The back of a benchtop centrifuge needs closing from z 20 to z 340, x 0 to 739, seen from the front; z is height above the bench. What lies in front of it ends at y 615.5.

Screws enter from behind:
- M4 into side panels (x 12/727, z 90/270) and chassis lip (x 60/300/520, z 40)
- 4.2 mm tapping screws into plastic lugs of top cover and shelf (x 45/414/460/690, z 322) and air duct (x 112/368, z 104/184)

It carries:
- two 120 mm fans, 160 g each, at x 179.5 and 300.5, z 144, M4 on a 105 mm square; bore 114, hub 42. They blow out.
- a mains inlet, body 27.6 × 47.6 mm, at (410,110), M3 at ±20 mm
- an M12 exhaust fitting at (660,240)

Fresh air must enter over the pump and inverter, x 452 to 692. Fingers must stay out. The panel must be earthed through its screws. Yearly need: 400.

The side panels and the chassis lip already offer flanges on three edges, and lugs hold the top. So this can be a flat sheet, laser cut from 1.5 mm DC01 steel without a bend. It is zinc plated, not painted, because its screws have to earth it.

All air passes through slots 35 mm long and 4 mm wide, too narrow for a finger. Each fan has 48 of them, which leave 137 / (6 × 38) = 60% of their field open. The field is 94 mm wide, so it stays clear of the fan's screws.

The intake has 116 slots, more than the 96 of both outlets together, so it doesn't throttle the fans. It spans x 455 to 683, behind inverter and pump.

The mains inlet drops into a 28 × 48 mm cut-out with 0.2 mm to spare on each side. The exhaust fitting has a 12.4 mm hole.

The part in CadQuery (millimetres):

```python
"""Rear panel, drawn lying flat: x is the brief's x, y its height z above the bench; z = 0 is the outer face, z = 1.5 the face toward the front."""

import cadquery as cq

WIDTH, DEPTH, DECK, SEAM = 739, 617, 20, 340  # DECK: top of the chassis; SEAM: where the top cover begins
PANEL_T = 1.5
BACK = DEPTH - PANEL_T
LUG_Z = 322
COVER_LUGS = [(x, BACK, LUG_Z) for x in (45, 414)]
SHELF_REAR_LUGS = [(x, BACK, LUG_Z) for x in (460, 690)]
REAR_NUTS = [(x, BACK, z) for x in (12, WIDTH - 12) for z in (90, 270)]
REAR_SILL = [(x, BACK, 40) for x in (60, 300, 520)]
CX = 240
FAN_Z = 144
FAN_X = 60.5
FAN_HOLES = 105
DUCT_LUGS = [(CX + x, BACK, FAN_Z + z) for x in (-128, 128) for z in (-40, 40)]
EXHAUST_X = 660
EXHAUST_Z = 240
INLET_X = 410
INLET_Z = 110
INLET_CUT = (28, 48)
INLET_SCREW_X = 20


def shifted(points, by, *z):
    return [(x + by[0], y + by[1], *z) for x, y in points]


INLET_SCREWS = [(INLET_X + x, BACK, INLET_Z) for x in (-INLET_SCREW_X, INLET_SCREW_X)]
FANS = [(CX + x, FAN_Z) for x in (-FAN_X, FAN_X)]
FAN_CORNERS = [(x * FAN_HOLES / 2, y * FAN_HOLES / 2) for x in (-1, 1) for y in (-1, 1)]
FAN_SCREWS = [(x, BACK, z) for at in FANS for x, z in shifted(FAN_CORNERS, at)]

p = (
    cq.Workplane("XY")
    .box(WIDTH, SEAM - DECK, PANEL_T, centered=False)
    .translate((0, DECK, 0))
    .pushPoints([(x, z) for x, _, z in REAR_NUTS + REAR_SILL + COVER_LUGS + SHELF_REAR_LUGS + DUCT_LUGS + FAN_SCREWS])
    .circle(2.25)
    .cutBlind(PANEL_T)
    .pushPoints([(x, z) for x, _, z in INLET_SCREWS])
    .circle(1.7)
    .cutBlind(PANEL_T)
    .pushPoints([(INLET_X, INLET_Z)])
    .rect(*INLET_CUT)  # fused IEC 60320 C14 inlet
    .cutBlind(PANEL_T)
    .pushPoints([(EXHAUST_X, EXHAUST_Z)])
    .circle(6.2)
    .cutBlind(PANEL_T)
)

for x, z in FANS:  # air out
    p = p.cut(cq.Workplane("XY", origin=(x, z, 0)).rarray(6, 38, 16, 3).slot2D(35, 4, 90).extrude(PANEL_T))

# air in, over pump and inverter
p = p.cut(cq.Workplane("XY", origin=(WIDTH - 170, 140, 0)).rarray(8, 42, 29, 4).slot2D(35, 4, 90).extrude(PANEL_T))

result = p
```
